This plate carries the front of a drone's roll gimbal, and its servo. From the roll axis (y left, z up, in mm), two 12 mm square bars hold it by M3 threads at y ±64, z 147, under a deck at z 154. Three roller axles with 5 mm journals end in it: two fixed at y ±39.7, z 109.2, and one at y 0, z 115.8 that must shift up and down to take out play. The servo's four M3 standoffs are at y −14.65 and 34.85, z 134 and 144. Its pinion, with a 14 mm nose, passes through at y 0, z 139. A moving arc turns 1.35 mm behind the plate. Its screw heads, 5.7 mm across and 1.65 mm proud, swing at 116 mm radius to within 26 degrees of vertical. A hard landing loads the plate with 80 N; servo stall adds 1 N m. 100 a year.

The screw heads stand prouder than the gap, so the plate must keep out of their path. That shapes the outline: 142 mm wide at the bars, with flanks sloping in to 45 mm either side at z 102, which clears the heads by about 0.8 mm at the ends of travel.

Everything lies in one plane and the loads are small, so it is 2 mm 6061-T6, laser-cut and anodised. The two outer axle holes are reamed to 5 mm, because they set the rollers' places. The middle one is an upright slot, 6.2 × 5.2 mm, in which the axle can be pressed down and clamped. A 15 mm hole passes the pinion's nose with 0.5 mm all round. Three windows lighten the plate: one low on each side of the middle axle, and one large triangle on the right. On the left, two of the servo's fixings need that metal.

The part in CadQuery (millimetres):

```python
"""Front hanger. Its origin lies on the roll axis, with x to the left, y up, and z forward from the plate's rear face."""

import math
import cadquery as cq

SHEET = 2
M3_HOLE = 3.4
DECK_Z = -56  # the deck's upper face; this and GIMBAL_Z, the roll axis, count from the plane of the drone's arms
GIMBAL_Z = -212
TRACK_R = 116
TRACK_WIDTH = 10.4
ROLLER_BORE = 5
ROLLER_D = 10
ROLLER_ANGLE = 20
ROLLER_SLOT = 6.2  # the middle axle is pressed down in it until its rollers bear on the track's inner wall, and clamped
MODULE = 1
ARC_TEETH = 256
PINION_TEETH = 22
PINION_Z = MODULE * (ARC_TEETH + PINION_TEETH) / 2
PINION_HUB = 14
BAR_Y = 64
BAR_TOP = DECK_Z - SHEET - GIMBAL_Z
BAR_Z = BAR_TOP - 7  # its end holes
HANGER_OUTLINE = ((71, 152), (71, 141), (45, 102), (35, 102), (18, 107))  # one half
TRUSS_OUTER, TRUSS_INNER = ((21, 147), (57, 147), (40, 119)), ((13, 142), (31, 112), (7, 112), (7, 126))
SERVO_CASE = (40.4, 20)
SERVO_AXIS = 10.1
SERVO_HOLES = (49.5, 10)
SERVO_MID = SERVO_AXIS - SERVO_CASE[0] / 2
SIDES = (1, -1)


def polar(radius, angle):
    return radius * math.cos(math.radians(angle)), radius * math.sin(math.radians(angle))


def corners(x, y):
    return [(a * x, b * y) for a in SIDES for b in SIDES]


def mirrored(points):
    return [(-y, z) for y, z in points[::-1]]


ROLLER_OFF = (TRACK_WIDTH - ROLLER_D) / 2
ROLLERS = [polar(TRACK_R + ROLLER_OFF, 90 - side * ROLLER_ANGLE) for side in SIDES] + [(0, TRACK_R - ROLLER_OFF)]
EAR_HOLES = [(SERVO_MID + x, y) for x, y in corners(SERVO_HOLES[0] / 2, SERVO_HOLES[1] / 2)]


def rounded_plate(points, radius):
    return cq.Workplane("XY").polyline(points).close().extrude(SHEET).edges("|Z").fillet(radius)


def hanger(windows, middle_hole, holes):
    plate = rounded_plate([*HANGER_OUTLINE[::-1], *[(-y, z) for y, z in HANGER_OUTLINE]], 4)
    for window in windows:
        plate = plate.cut(rounded_plate(window, 1.5))
    return (
        plate.pushPoints([(0, PINION_Z)])
        .circle(middle_hole / 2)
        .cutBlind(SHEET)
        .pushPoints(ROLLERS[:2])
        .circle(ROLLER_BORE / 2)  # reamed
        .cutBlind(SHEET)
        .pushPoints(ROLLERS[2:])
        .slot2D(ROLLER_SLOT, ROLLER_BORE + 0.2, 90)
        .cutBlind(SHEET)
        .pushPoints([(BAR_Y, BAR_Z), (-BAR_Y, BAR_Z), *holes])
        .circle(M3_HOLE / 2)
        .cutBlind(SHEET)
    )


low = [(22, 126), *TRUSS_INNER[1:]]

result = hanger([mirrored(TRUSS_OUTER), low, mirrored(low)], PINION_HUB + 1, [(-x, PINION_Z + y) for x, y in EAR_HOLES])
```
